A transformer's 400 V winding is aluminium foil. This conductor takes its current from the outer end of the foil up to the bushing link: 2309 A all the time and 40 kA for 2 s. It stays in oil. 360 a year.

Zero is the winding's foot, at the flat outer face of the foil, 201 mm from the coil's axis. The foil runs from 28 to 828 mm high and must be joined over all of that. A round barrier of 221 mm radius encloses this part up to 856 mm, and oil must still flow behind the conductor.

The coil's top insulation ends at 900 mm. The rings that press the coil lie from 896 to 923 mm, with a gap 130 mm wide for this part. Another conductor crosses above, its underside at 946 mm, and a neutral bar 60 to 75 mm out has its underside at 940 mm. A fault drives the crossing conductor and this part apart with some 8 kN; a pressboard block on the winding, 36 to 99 mm out and with its top at 904 mm, takes the push. Higher up, a rail holds the riser with its inner face 85 mm outward from zero. The top is at 1212 mm, with four 13.5 mm holes, 50 mm across, 20 and 60 mm from the end; the link's flat end is 100 mm wide.

The foil is aluminium, so the bar is too: conductor-grade 1350 can be TIG-welded straight to it along its whole height.

The section is 100 × 12 mm. It carries 2309 / 1200 = 1.9 A/mm², and a 40 kA fault warms it by only about 31 K in 2 s. The width matches the link. Inside the barrier the corners reach √(213² + 50²) = 219 mm, just within the 221 mm radius, and 8 mm stays open for oil behind the flat.

Above the coil the bar steps out 85 mm in a double bend. The level part lies between 904 and 916 mm, which is 4 mm above the insulation and 30 mm below the crossing conductor. It bears on the block, which leads a fault's 8 kN into the coil, and the gap in the rings leaves 15 mm on each side. The inside radius is 24 mm, twice the thickness, so the metal doesn't crack.

One bent bar needs no joint between foil and link. The holes are drilled after bending, and the top end is tinned for a sound bolted contact.

CAD program (CadQuery, mm):

```python
"""Line bar."""

import cadquery as cq

COIL_Z = 318
BLOCK = (148, 40, 40)  # end blocks
WINDING_Z, WINDING_H = COIL_Z + BLOCK[2], 856  # with the edge strips
EDGE_H = 28  # edge strips, wound in at both ends of every layer
TURNS_H = WINDING_H - 2 * EDGE_H
STRIP_T = 8
CYLINDER_R = (148, 151)
BAR_W, BAR_T = 100, 12
LV_TURNS, LV_FOIL, LV_STRANDS, LV_PAPER = 12, (TURNS_H, 1.1), 2, 0.3
LV_PACK = LV_TURNS / 2 * (LV_STRANDS * LV_FOIL[1] + LV_PAPER)
LV_FLAT = CYLINDER_R[1] + BAR_T
LV_FLATS = [(x, x + LV_PACK) for x in (LV_FLAT, LV_FLAT + LV_PACK + STRIP_T)]
BAR_BEND, BAR_TOP = 24, 1570
LINE_BAR = (LV_FLATS[-1][1], 1262, 286)
BAR_HOLE, BAR_END, BAR_ACROSS = 13.5, (20, 60), 50  # bar end 100


def bar_end_holes(top):
    """Bar end 100: four holes for the link to the bushing."""
    return [(s * BAR_ACROSS / 2, top - down) for s in (-1, 1) for down in BAR_END]


def bend_edges(corners):
    """The edges across the bar at two corners of its profile."""
    a, b = [cq.selectors.NearestToPointSelector((x, 0, z)) for x, z in corners]
    return a + b


sizes = LINE_BAR
top = BAR_TOP
holes = bar_end_holes(BAR_TOP - WINDING_Z)

near, under, far = sizes
step, knee, high = near - far, under - WINDING_Z, top - WINDING_Z
inside, outside = ((step, knee + BAR_T), (-BAR_T, knee)), ((0, knee + BAR_T), (step - BAR_T, knee))

result = (
    cq.Workplane("XZ")
    .polyline([(0, 0), outside[0], inside[0], (step, high), (step - BAR_T, high), outside[1], inside[1], (-BAR_T, 0)])
    .close()
    .extrude(BAR_W / 2, both=True)
    .edges(bend_edges(inside))
    .fillet(BAR_BEND)
    .edges(bend_edges(outside))
    .fillet(BAR_BEND + BAR_T)
    .copyWorkplane(cq.Workplane("YZ"))
    .pushPoints(holes)
    .hole(BAR_HOLE)
)
```
